Side wall of a palletizer's lifting head; a sliding floor runs along it. In mm: x rearward from the uprights' front, z up from the head's underside.

- Rests on cross tubes at x 190 and 780, tops at z -60.
- Height 420 at the nose (x -1712), 300 from x -720 to the tail (x 1170).
- At z 75: 37 M6 rail screws from x -1290, pitch 60; M12 stops at x -1346 and 926; 25 mm shaft at x -1580, fitted from below, bearing bolts M12, 99 apart; M12 idler bolt at x 1000, adjustable by 20.
- Chain guide: five M5 at z 126.7, from x -1090, pitch 400.
- Switches at (-890,32) and (470,32): M5 at x±28, lead through the middle.
- Photocell at (1155,200): M5 at z±33, lead at x 1120.
- Openings: cylinder 148x64 at (-865,202); cables 30x90 at (-1680,320).
- Load: 2.7 kN at x -840.
- 60 a year.

Nearly everything on this wall is a hole in one plane, so it is a single 8 mm S235 plate, laser cut, with the threads drilled and tapped in it. That saves separate rail and switch brackets. The rail has a hole every 60, and each gets its own M6 thread, 37 in all. Threads at a pitch of 240 would hold it at only ten of them and leave 27 without a screw.

The lower edge drops 60 between x 120 and 860 to stand on both cross tubes. Ahead of that the wall is 300 deep and works as a cantilever. At x 60 the load gives 2.7 kN x 0.9 m = 2.4 kN m. Over a section modulus of 8 x 300² / 6 = 120,000 mm³ that is 20 MPa.

The shaft can't be threaded through with its sprockets on, so a 30 mm slot opens from the lower edge to 20 above the axis. The bearing's bolts sit to each side of it. The idler's hole is a slot 34 long. The cylinder's window is 154 x 68, which leaves 2 to 3 mm all round. Both walls are cut alike.

CAD program (build123d, mm):

```python
"""Head web, drawn lying flat: x is the brief's x, y is the brief's z, and the thickness rises along z."""

import math
from types import SimpleNamespace as Sizes
from build123d import *

RIGHT = (1, 0, 0)
LEFT = (-1, 0, 0)
BACK = (0, 1, 0)
FRONT = (0, -1, 0)
UP = (0, 0, 1)


def at(x=0, y=0, z=0, up=UP, along=None):
    """A place whose own z points along up, and whose own x along along."""
    return Location(Plane((x, y, z), x_dir=along or (BACK if up[0] else RIGHT), z_dir=up))


def grid(xs, ys):
    return [(x, y) for x in xs for y in ys]


def pair(apart, middle=0):
    return (middle - apart / 2, middle + apart / 2)


def row(first, pitch, count):
    return [first + pitch * k for k in range(count)]


def around(centres, spots):
    return [(x + u, y + v) for x, y in centres for u, v in spots]


def rect(x0, x1, y0, y1):
    return [(x0, y0), (x1, y0), (x1, y1), (x0, y1)]


def centred(wide, high, x=0, y=0):
    return rect(*pair(wide, x), *pair(high, y))


def notch(x, edge, end, wide):
    """An open slot in an edge that runs toward +x."""
    return [(x - wide / 2, edge), (x - wide / 2, end), (x + wide / 2, end), (x + wide / 2, edge)]


def ears(size, x=0, y=0, upright=False):
    """The two fixing holes of a unit of that size."""
    return [(x, y + d) if upright else (x + d, y) for d in pair(size[0] + 2 * EAR)]


def pitch_radius(chain, teeth):
    return chain.pitch / 2 / math.sin(math.pi / teeth)


CLEAR = {4: 4.5, 5: 5.5, 6: 6.6, 8: 9, 10: 11, 12: 13.5, 16: 17.5, 20: 22}  # ISO 273 clearance holes
EDGE_BREAK = 0.3  # on the cut edges that a hand meets; what isn't tumbled is dressed by hand before welding and painting
CHAIN_08B = Sizes(pitch=12.7, roller=8.51, tooth=7.2, high=11.8, wide=17)
RAIL_25 = Sizes(wide=23, high=22, seat=13, screw=6, top=40, gap=5.5, block_wide=48, block_long=84, holes=35, deep=9)
UCFL205 = Sizes(long=130, wide=68, bolts=99, hole=16, foot=14, body=27, ring=33.7, bore=25)
GUIDED = Sizes(bore=50, wide=148, thick=64, body=44, cap=10, rod=20, guide=25, rods=110, front=16, fix=66, tool=56, port=14)
RAIL_STOP, STRIKER = Sizes(d=40, high=42, stud=12, long=7), Sizes(section=(40, 15), long=10, gap=4)  # a striker on the carriage meets each stop, clear of the rail block
EAR = 8
PHOTOCELL = (50, 25, 50)
PROXIMITY = (40, 26, 14)
SHS_100 = (100, 100, 4)
TWIN = Sizes(teeth=19, web=8, chain=-32, shoulder=-35.6, motor=58, slot=30, race=24, take_up=34)
BEARING_FIX = grid(pair(UCFL205.bolts), [0])
TWIN_R = pitch_radius(CHAIN_08B, TWIN.teeth)
TRACK_TOP = TWIN_R - CHAIN_08B.high / 2
CHAIN_GUIDE = Sizes(section=(32, 42, 6), long=1900, screws=row(150, 400, 5), screw_z=25)


def strikers(blocks, z):
    """Where a carriage's two strikers begin."""
    out = RAIL_25.block_long / 2 + STRIKER.gap
    return grid((blocks[0] - out - STRIKER.long, blocks[1] + out), [z])


def rail_stops(blocks, travel, z):
    (front, _), (rear, _) = strikers(blocks, z)
    return grid((front - travel - RAIL_STOP.d / 2, rear + STRIKER.long + RAIL_STOP.d / 2), [z])


def chain_guides(frame, web, x, z):
    """The places of the two guides that begin at x over an axis at z, and the spots of their screws."""
    low = z + TRACK_TOP - CHAIN_GUIDE.section[2]
    places = [frame * at(x + CHAIN_GUIDE.long, -web, low, BACK, LEFT), frame * at(x, web, low, FRONT, RIGHT)]
    return Sizes(at=places, screws=grid([x + along for along in CHAIN_GUIDE.screws], [low + CHAIN_GUIDE.screw_z]))


CHEEK = Sizes(y=846, thick=12, x0=-170, x1=860, low=2720, shoulder=3300, top=3400, ear=3463)  # the carriage's side plates
HEAD = Sizes(nose=-1712, tail=1170, low=2880, web=700, deep=300, nose_deep=420, step=(-850, -720), flange=5, cover=2, wall=8, crosses=(190, 780), motor_bay=-1440)
HEAD_AT = at(0, 0, HEAD.low)
APRON = Sizes(x0=-130, x1=1150, top=2860, thick=3, travel=1400, blocks=(130, 850), clamp=490, axis=75, shaft=-1580, idler=1000, ribs=row(0, 275, 5), side=8)  # the floor that is drawn from under the layer
APRON_RAIL = Sizes(x=-1310, long=2200, screws=row(20, 60, 37))  # one for each of the rail's holes
APRON_STOPS = rail_stops(APRON.blocks, APRON.travel, APRON.axis)
APRON_IDLER = [(APRON.idler, APRON.axis)]
APRON_RAIL_SCREWS = [(APRON_RAIL.x + x, APRON.axis) for x in APRON_RAIL.screws]
APRON_GUIDES = chain_guides(HEAD_AT, HEAD.web, -1240, APRON.axis)
APRON_SWITCHES = grid((APRON.clamp - APRON.travel + 20, APRON.clamp - 20), [32])  # they see the chain clamp over the last 50 to each stop, and force creep speed
PADDLE = Sizes(x=-865, y=692, shelf=170, long=1060, high=140, stroke=100)
GAP_EYE = Sizes(spot=(1155, 200), lead=(1120, 200))  # it holds the hoist while a carton or the blade lies across the apron's edge
LOOM = Sizes(slot=-675, top=HEAD.low + 345, z=HEAD.low + 265, nose=-1680, first=290, pitch=12)  # the way of the head's cables and hoses


def plate(thick, outline, *holes, windows=(), corner=0, edge=0):
    """A flat piece on z = 0. Each of holes is (diameter, spots); windows are outlines; edge is the break on outline and windows."""
    with BuildPart() as piece:
        with BuildSketch() as face:
            Polygon(*anticlockwise(outline), align=None)
            if corner:
                fillet(face.vertices(), corner)
            for window in windows:
                Polygon(*anticlockwise(window), align=None, mode=Mode.SUBTRACT)
            for d, spots in holes:
                with Locations(*spots):
                    Circle(d / 2, mode=Mode.SUBTRACT)
        extrude(amount=thick, dir=UP)
        if edge:
            chamfer([rim for side in piece.faces().filter_by(Plane.XY) for rim in side.edges() if not rim.is_closed], edge)
    return piece.part


def anticlockwise(points):
    area = sum(a[0] * b[1] - a[1] * b[0] for a, b in zip(points, points[1:] + points[:1]))
    return points if area > 0 else points[::-1]


def beam_crown(x0, x1, drop=0):
    """The stepped top edge of a side beam, from x1 back to x0."""
    return [(x1, HEAD.deep - drop), (HEAD.step[1], HEAD.deep - drop), (HEAD.step[0], HEAD.nose_deep - drop), (x0, HEAD.nose_deep - drop)]


edge = EDGE_BREAK

keel, shaft = CHEEK.low + SHS_100[1] - HEAD.low, [(APRON.shaft, APRON.axis)]
outline = [(HEAD.nose, 0), *notch(APRON.shaft, 0, APRON.axis + 20, TWIN.slot), (60, 0), (120, keel), (CHEEK.x1, keel), (CHEEK.x1, 0), (HEAD.tail, 0), *beam_crown(HEAD.nose, HEAD.tail)]

result = plate(TWIN.web, outline, (6, APRON_RAIL_SCREWS), (CLEAR[12], around(shaft, BEARING_FIX)), (RAIL_STOP.stud, APRON_STOPS),
             (5, around(APRON_SWITCHES, ears(PROXIMITY)) + APRON_GUIDES.screws + ears(PHOTOCELL, *GAP_EYE.spot, upright=True)), (14, [*APRON_SWITCHES, GAP_EYE.lead]),
             windows=[centred(30, 90, LOOM.nose, LOOM.first + 30), centred(TWIN.take_up, CLEAR[12], *APRON_IDLER[0]), centred(GUIDED.wide + 6, GUIDED.thick + 4, PADDLE.x, PADDLE.shelf + GUIDED.thick / 2)], edge=edge)
```
